In a servo motor, up to three leads 1.5 mm thick, at up to 460 V, must pass a steel brake on their way from a circuit board to a socket. All lengths run back from the board's rear face, radii from the shaft axis. The leads leave the board at radius 34.2, 4.2 mm apart, and enter the socket at radius 30.9, 3 mm apart, 39.9 mm back. The socket is 10 mm wide, 4.6 mm high and 17 mm long, and this piece must hold its front end. From 17.9 mm back, the brake leaves a notch 13.6 mm wide with its floor at radius 26.8; outside, a bore of radius 36 is the limit, and a wall stands 48.9 mm back. The board is 1.6 mm thick; at one place it has rim slots 1.8 mm wide, 7.1 mm to each side of the middle, at the other a single notch 16 mm wide. Epoxy will cover the first 4.4 mm. The count is 40,000 a year.

The leads need insulation from the steel and from each other, and the socket must end up in a known place. A moulded trough does all three. Glass-filled, flame-retardant PBT stands the heat beside a winding.

The trough is 12.6 mm wide, which leaves 0.5 mm each side in the brake's notch, and 0.6 mm under its deepest part. It is open toward the outside, so the leads are simply laid in and the die needs no slides.

Three grooves slope inward and draw together from 4.2 to 3 mm. At least 1.3 mm of plastic stands between neighbours. The underside slopes with them, from 3.5 mm deep at the foot to 7.6 mm.

The last 7.5 mm is a pocket for the socket, which is glued in. The duct ends 47.4 mm back, short of the wall.

At the foot, two tenons 1.6 mm thick enter the board's slots, or fit between the ends of its wide notch, and set the duct's place sideways. They don't set its radius, as slots and notch are open at the rim, nor keep it upright: a lean of 0.7 degrees would use up the 0.6 mm under it. So a jig must hold the socket until the epoxy has set. The tenons' roots run 9 mm back, out of the resin, and one takes the moulding gate there.

CAD program (CadQuery, mm):

```python
"""Lead duct."""

import math
import cadquery as cq

SHEET, SHEETS, STACK_X = 0.5, 51, 35
STACK_L = SHEET * SHEETS
STACK_END_X = STACK_X + STACK_L
INSULATOR_H = 8
BOARD_X = STACK_END_X + INSULATOR_H
BOARD_T = 1.6
PHASE_WIRE = 1.5
FOOT_R = 34.2
FOOT_PITCH = 4.2
SOCKET_X = 110
SOCKET_R = 30.9
SOCKET_W = 10
SOCKET_H = 4.6
SOCKET_PITCH = 3
DUCT_X, DUCT_END_X, DUCT_W, DUCT_TOP, DUCT_FLOOR = BOARD_X + BOARD_T, 117.5, 12.6, 35, (31.5, 27.4)
TENON_W, TENON_H = 1.6, 2.6
TENON_ROOT = 9  # the tenons' roots stand out of the resin, and one takes the gate, clear of board and brake
GLUE = 0.03


def slope(angle):
    return math.tan(math.radians(angle))


WAYS = (1, 0, -1)  # U, V and W side by side; two-core circuits take the outer ways
DUCT_L, DUCT_POCKET = DUCT_END_X - DUCT_X, SOCKET_X - DUCT_X


def groove_section(x, r):
    """Corners (x, z) of a lead's groove, open at the top."""
    floor, side = r - PHASE_WIRE / 2 - DUCT_TOP, PHASE_WIRE / 2 + 0.02
    top = side + (1 - floor) * slope(0.7)
    return [(x + top, 1), (x + side, floor), (x - side, floor), (x - top, 1)]


def duct_cores():
    """A groove for each lead, and the socket's pocket."""
    seat, half = SOCKET_R - SOCKET_H / 2 - DUCT_TOP, SOCKET_W / 2 + GLUE
    length = DUCT_L + 1 - DUCT_POCKET
    draft = (1 - seat) * slope(1)
    cores = (
        cq.Workplane("XY", origin=(0, DUCT_POCKET + length / 2, seat))
        .rect(2 * half, length)
        .workplane(offset=1 - seat)
        .rect(2 * (half + draft), length + 2 * draft)
        .loft(ruled=True)
    )
    for way in WAYS:
        groove = (
            cq.Workplane("XZ", origin=(0, -1, 0))
            .polyline(groove_section(way * FOOT_PITCH, FOOT_R + 0.1))
            .close()
            .workplane(offset=-(DUCT_POCKET + 2))
            .polyline(groove_section(way * SOCKET_PITCH, SOCKET_R - 0.1))
            .close()
            .loft(ruled=True)
        )
        cores = cores.union(groove)
    return cores


def make_lead_duct():
    """It carries three leads past the brake, and their socket at its nose. Along y from its foot on the board; z = 0 is the open side, at radius 35. Names in _X count from the motor's mounting face, 70.1 ahead of the foot."""
    half, (foot, nose) = DUCT_W / 2, (r - DUCT_TOP for r in DUCT_FLOOR)
    profile = cq.Sketch().rect(DUCT_W, DUCT_L).vertices(">Y").fillet(1).reset()
    body = cq.Workplane("XY", origin=(0, DUCT_L / 2, 0)).placeSketch(profile).extrude(nose, taper=1)
    under = (
        cq.Workplane("YZ")
        .polyline([(0, foot), (DUCT_POCKET - 4, nose), (0, nose)])
        .close()
        .extrude(DUCT_W, both=True)
    )
    tenon = (
        cq.Workplane("XY")
        .polyline([
            (half - 1, 0),
            (half, 0),
            (half, 0.1 - BOARD_T),
            (half + TENON_W, 0.1 - BOARD_T),
            (half + TENON_W, TENON_ROOT),
            (half - 1, TENON_ROOT + 2),
        ])
        .close()
        .extrude(-TENON_H)
    )
    return body.cut(under).union(tenon).union(tenon.mirror("YZ")).cut(duct_cores())


result = make_lead_duct()
```
